Two neighbouring sills of a machine bed stand 1,100 mm apart, face to face, and this tie holds them at that distance, on a line 50 mm in from the sills' ends. Their facing sides are 50 mm high, including corners rounded to 6 mm, and the tie meets both at mid-height; when the machine's gantry brakes hard, up to 3.6 kN may pass along it, as pull or push. It sits near the floor of a glass workshop, where cleaning fluid may drip, and 180 are needed a year.

This is a plain strut, so a sawn tube of S235 does the job: 40 x 40 x 2 mm, 1,100 mm long, with square ends welded to the sills. Bare S235 would rust under the dripping fluid, so the tie is painted with the frame after welding.

The 40 mm height leaves 5 mm above and below on the sill's 50 mm side. That strip is part of the sill's rounded corner, but at the tie's edge the curve has fallen back by only 0.1 mm, so a fillet weld still goes all round. At the vent hole the section has about 280 mm², so 3.6 kN gives 13 MPa. As a strut with pinned ends it has an Euler load of π² x 210,000 x 70,800 / 1,100² = 121 kN, but its full 297 mm² already yields at 235 MPa, or 70 kN. Between the two, curve c of EN 1993-1-1 for cold-formed tube leaves about 48 kN, 13 times the load, so a heavier wall would gain nothing.

Welding both ends shut traps air that expands with the heat and blows through the last of the weld. One 8 mm hole in the middle of the underside lets it out, and faces away from dripping fluid.

The part in build123d (millimetres):

```python
"""Stringer."""

from build123d import *

BAY = 1200
TUBE = 100
STRINGER = (40, 40, 2)  # width, height, wall
WAYS = {"+X": (1, 0, 0), "-X": (-1, 0, 0), "+Y": (0, 1, 0), "-Y": (0, -1, 0), "+Z": (0, 0, 1), "-Z": (0, 0, -1)}
DOWN = (Align.CENTER, Align.CENTER, Align.MAX)
CUT = Mode.SUBTRACT


def frame(origin, z, x=None):
    """A place whose z axis, and x axis if given, point the named ways."""
    return Plane(origin, WAYS[x or ("+Y" if z[1] == "X" else "+X")], WAYS[z]).location


def on(way, level, points=((0, 0),)):
    """Places on the face that looks this way; the points give the two other coordinates, in x, y, z order."""
    k = "XYZ".index(way[1])
    return [frame((*p[:k], level, *p[k:]), way) for p in points]


def about(middle, size):
    return middle - size / 2, middle + size / 2


def holes(places, d, depth):
    with Locations(places):
        Cylinder(d / 2, depth, align=DOWN, mode=CUT)


def outline(points, r=0):
    with BuildSketch() as shape:
        Polygon(*points, align=None)
        if r:
            fillet(shape.vertices(), r)
    return shape.sketch


def rounded(x, y, r):
    x, y = (s if isinstance(s, tuple) else about(0, s) for s in (x, y))
    return outline([(x[0], y[0]), (x[1], y[0]), (x[1], y[1]), (x[0], y[1])], r)


def sweep_along(section, axis, span, mode=Mode.ADD):
    """Extrudes a section, drawn in the two other coordinates, over a span of the axis."""
    plane = {"X": Plane.YZ.offset(span[0]), "Y": Plane.XZ.offset(-span[0]), "Z": Plane.XY.offset(span[0])}[axis]
    extrude(plane * section, amount=span[1] - span[0], dir=WAYS["+" + axis], mode=mode)


def tube(section, length, axis):
    """Hollow section, centred; section is the two outer sizes and the wall."""
    w, h, wall = section
    sweep_along(rounded(w, h, 1.5 * wall), axis, about(0, length))
    sweep_along(rounded(w - 2 * wall, h - 2 * wall, 0.5 * wall), axis, about(0, length), CUT)


with BuildPart() as stringer:
    tube(STRINGER, BAY - TUBE, "Y")
    holes(on("-Z", -STRINGER[1] / 2), 8, STRINGER[2])  # vent for welding

result = stringer.part
```
